We need the upper shell of a small robot's left foot, 50,000 a year, to hide the ankle drive and screw to a flat sole at z = 0; x runs forward from the middle of the ankle drive, and y outward from the foot's middle line. The ankle's roll axis runs fore and aft at y = −6.5, z = 14.8, and its fork comes down from above with arms 20 mm wide and outer faces at x = ±23.5, rolling 25° each way. The fixed drive and its bracket lie within x = ±20 and reach out to y = 23.5, and the drive's case rises to z = 25.8. All of this is in place before the shell goes on; 2 × 6 mm thread-forming screws then come up at (−34, ±13) and (36, ±13), entering by 4.8 mm, and the other foot's half of the floor begins at y = −35.5.

Because the ankle is already built, a shell with a closed hole could not pass over it. I leave the inner side open, so that the shell slides in from outside and its toe and heel stay joined by a strip along the outer edge. The sole, once screwed on, ties the open ends.

At its top the opening is about 50 mm long where the fork rolls, and narrows to about 41 round the fixed drive. Its edges lean 4°, which lets the two mould halves form it without a slide. The top 4.8 mm of the drive's case stands out of the opening and stays in sight, as does the drive's inner side; the shell hides the rest.

So the need to hide the drive is not yet met. For the inner side, the sole must get a wall on its inner edge, 21 mm high and 49 long, that stands between the shell's open ends. The top has no room for a roof: at full roll the fork's crosspiece comes down to z = 26.1, only 0.3 above the case. To hide the top too, the ankle itself must be redrawn with room for a roof, and the buyer must be asked about this before the mould is ordered.

The outline is 108 by 62 mm, for a broad stance that still stays 4.5 clear of the robot's middle. At 21 high, the shell rounds inward from 6 mm up. It is PC-ABS with a 1.8 mm wall. Four bosses, 4.4 across, have 9 mm deep pilot holes for the sole's screws.

The model, in build123d:

```python
"""Left foot shell."""

import math
from functools import cache
from build123d import *

PILOT = 1.6
HEAD_H = 0.8
BOSS_D = 4.4
TAIL = 30
FACE = 18  # the ankle drive's middle to its front and rear faces
FORK = 22  # the ankle drive's middle to the inner faces of the fork's arms
DRAFT = 0.6
SHEET = 1.5
WALL = 1.8
SHUT_OFF = 4
FOOT_MIDDLE, FOOT_H = 6.5, 21  # outward of the ankle; the shell's height
FOOT_RIM = [(-48, 0), (-46, 17), (-35, 28), (-12, 31), (14, 31), (38, 29), (55, 18), (60, 0)]  # heel to toe
FOOT_TOP = [(-36, 0), (-35, 13), (-29, 23), (-12, 27), (12, 27), (27, 22), (32, 12), (33, 0)]
FOOT_SCREWS = [(x, y) for x in (-34, 36) for y in (-13, 13)]


def posts(points, d, z0, z1, draft=0.0, mode=Mode.ADD, on=Plane.XY):
    """Round posts or holes, d across at z0, that narrow by the draft toward z1."""
    far = d / 2 - abs(z1 - z0) * math.tan(math.radians(draft))
    feet = [Plane(on.from_local_coords((x, y, z0)), on.x_dir * 3 - on.y_dir * 4, on.z_dir * (z1 - z0)) for x, y in points]
    add([Solid.make_cone(d / 2, far, abs(z1 - z0), foot) if draft else Solid.make_cylinder(d / 2, abs(z1 - z0), foot) for foot in feet], mode=mode)


def raised(sketch, height, draft=0.0, mode=Mode.ADD):
    """Extrudes a sketch up or down, with draft."""
    faces = [face if height > 0 else -face for face in sketch.faces()]
    extrude(faces, abs(height), taper=draft, mode=mode)


FAR = 70


def both_halves(half):
    return [*half, *((x, -y) for x, y in half[-2:0:-1])]


def ring(points, z=0.0):
    return Wire([Edge.make_spline([Vector(x, y, z) for x, y in points], periodic=True, parameters=list(range(len(points) + 1)))])


def drawn_in(points, by):
    """A clockwise outline, made smaller all round."""
    along = [Vector(*points[(k + 1) % len(points)]) - Vector(*points[k - 1]) for k in range(len(points))]
    return [(x + by * t.Y / t.length, y - by * t.X / t.length) for (x, y), t in zip(points, along)]


def pillow(rim, top, height, edge, wall=0.0, at=Plane.XY):
    """A cover that rises with draft from the outline rim and rounds over to the flat outline top. With wall: the room inside it."""
    side, slope = height - edge, math.tan(math.radians(1))
    top, waist = drawn_in(top, wall / 5), drawn_in(rim, wall + side * slope)
    turns = [math.radians(a) for a in range(0, 85, 12)]
    crown = [ring([(x + (u - x) * f, y + (v - y) * f) for (x, y), (u, v) in zip(waist, top)], side + (edge - wall) * math.sin(t) / math.sin(turns[-1]))
             for t in turns for f in [(1 - math.cos(t) + 0.04 * t) / (1 - math.cos(turns[-1]) + 0.04 * turns[-1])]]
    foot = ring(drawn_in(rim, wall), -bool(wall))
    faces = [Face(foot), Face(crown[-1]), *Shell.make_loft([foot, crown[0]], ruled=True).faces(), *Shell.make_loft(crown).faces()]
    return at.location * Solid(Shell(faces)).fix()


def across(half):
    """An outline that is symmetric about x = 0, from its right half."""
    return [*half, *((-x, y) for x, y in half[::-1] if x)]


def inward(points, by):
    """The corners of a polygon, anticlockwise, with each side moved in."""
    corners = [complex(*p) for p in points]
    if sum((a.conjugate() * b).imag for a, b in zip(corners, [*corners[1:], corners[0]])) < 0:
        corners.reverse()
    normals = [1j * (b - a) / abs(b - a) for a, b in zip(corners, [*corners[1:], corners[0]])]
    moved = [p + by * (m + n) / (1 + (m * n.conjugate()).real) for p, m, n in zip(corners, [normals[-1], *normals], normals)]
    return [(p.real, p.imag) for p in moved]


def prism(points, z0, z1, draft=0.0, radius=0.0, inset=0.0, mode=Mode.ADD, on=Plane.XY):
    """An outline with rounded corners, from z0 to z1 and narrowing by the draft."""
    ends = []
    for z in (z0, z1):
        with BuildSketch(on.offset(z)) as plan:
            Polygon(*inward(points, inset + abs(z - z0) * math.tan(math.radians(draft))), align=None)
            if radius:
                fillet(plan.vertices(), radius)
        ends.append(plan.sketch)
    if draft:
        loft(ends, ruled=True, mode=mode)
    else:
        raised(ends[0], z1 - z0, mode=mode)


def bosses(points, d, seat):
    """Leaves bosses standing in a room, from its roof down to z = seat."""
    posts(points, d, seat or -2, FAR, -DRAFT, Mode.SUBTRACT)


def pilots(points, seat, depth):
    posts(points, PILOT + 0.1, seat - 0.5, seat + depth, DRAFT)


def hollowed(skin, room):
    """A shell is its skin, which the cavity forms, less its room, which the core forms."""
    with BuildPart() as shell:
        add(skin)
        add(room, mode=Mode.SUBTRACT)
    return shell.part


@cache
def foot_forms():
    rim, top = both_halves(FOOT_RIM), both_halves(FOOT_TOP)
    wide, narrow = FORK + SHEET + HEAD_H + 1.2, FACE + SHEET + HEAD_H + 0.6
    with BuildPart() as room:
        add(pillow(rim, top, FOOT_H, FOOT_H - 6, WALL))
        bosses(FOOT_SCREWS, BOSS_D, 0)
        pilots(FOOT_SCREWS, 0, 9)
        prism(across([(wide, -45), (wide, 15.5 - FOOT_MIDDLE), (narrow, 19 - FOOT_MIDDLE), (narrow, TAIL + 1 - FOOT_MIDDLE)]), FOOT_H + 1, -2, -SHUT_OFF, 1.5, 0.3)
    return pillow(rim, top, FOOT_H, FOOT_H - 6), room.part


@cache
def make_left_foot_shell():
    return hollowed(*foot_forms())


result = make_left_foot_shell()
```
